On the flat face of a dark walnut monkey's head goes a pale, rounded muzzle with a small nose, and it has to survive being touched and turned by fingers. The face has an 8 mm hole, 5 mm deep, for it; measured from that hole's centre, two 10 mm eye beads sit 14.5 mm up and 8.1 mm to either side, with their middles 4.2 mm in front of the face, and the face ends at the chin 10.8 mm down. We make 1,500 heads a year.

Everything here is round about one axis, nose included, so the muzzle is form-turned from maple bar in one piece. Maple is pale against the walnut and hard enough to hold a small detail.

The main shape is part of a 22.5 mm ball, centred 3.5 mm in front of the face. That leaves about 0.4 mm to the eyes. Behind its widest point the ball draws in to a 21.4 mm seat, which just stays on the flat above the chin.

The nose is a 3 mm bead that stands 1.2 mm out of the front, blended in with a 1.5 mm radius so that it has no sharp root.

A 7.9 mm peg, 4.5 mm long, is turned on the back. It leaves 0.1 mm on the diameter and 0.5 mm at the bottom of the hole for glue. The grain runs along the peg, so a knock does not snap it across short fibres.

CAD program (CadQuery, mm):

```python
"""Muzzle, nose up: the origin is the hole's centre on the face, and z points forward out of the face."""

import math

import cadquery as cq

GLUE = 0.1  # play of a glued peg
EASE = 0.5  # room for glue at the bottom of the hole
MUZZLE_D = 22.5
MUZZLE_BACK = 3.5
NOSE_D = 3
NOSE_H = 1.2
MUZZLE_PEG, FACE_HOLE = 8, 5

muzzle_r, nose_r = MUZZLE_D / 2, NOSE_D / 2
peg_r = (MUZZLE_PEG - GLUE) / 2
peg_end = -(FACE_HOLE - EASE)
back_r = math.sqrt(muzzle_r**2 - MUZZLE_BACK**2)

# centre of the fillet between muzzle and nose, from the muzzle's centre
nose_y = muzzle_r + NOSE_H - nose_r
reach = muzzle_r + nose_r
fillet_y = (reach**2 - NOSE_D**2 + nose_y**2) / (2 * nose_y)
fillet_x = math.sqrt(reach**2 - fillet_y**2)

# ends of the fillet
on_muzzle = (
    fillet_x * muzzle_r / reach,
    MUZZLE_BACK + fillet_y * muzzle_r / reach,
)
on_nose = (fillet_x / 2, MUZZLE_BACK + (fillet_y + nose_y) / 2)

result = (
    cq.Workplane("XZ")
    .moveTo(0, peg_end)
    .lineTo(peg_r, peg_end)
    .lineTo(peg_r, 0)
    .lineTo(back_r, 0)
    .threePointArc((muzzle_r, MUZZLE_BACK), on_muzzle)
    .tangentArcPoint(on_nose, relative=False)
    .tangentArcPoint((0, MUZZLE_BACK + muzzle_r + NOSE_H), relative=False)
    .close()
    .revolve(360, (0, 0, 0), (0, 1, 0))
)
```
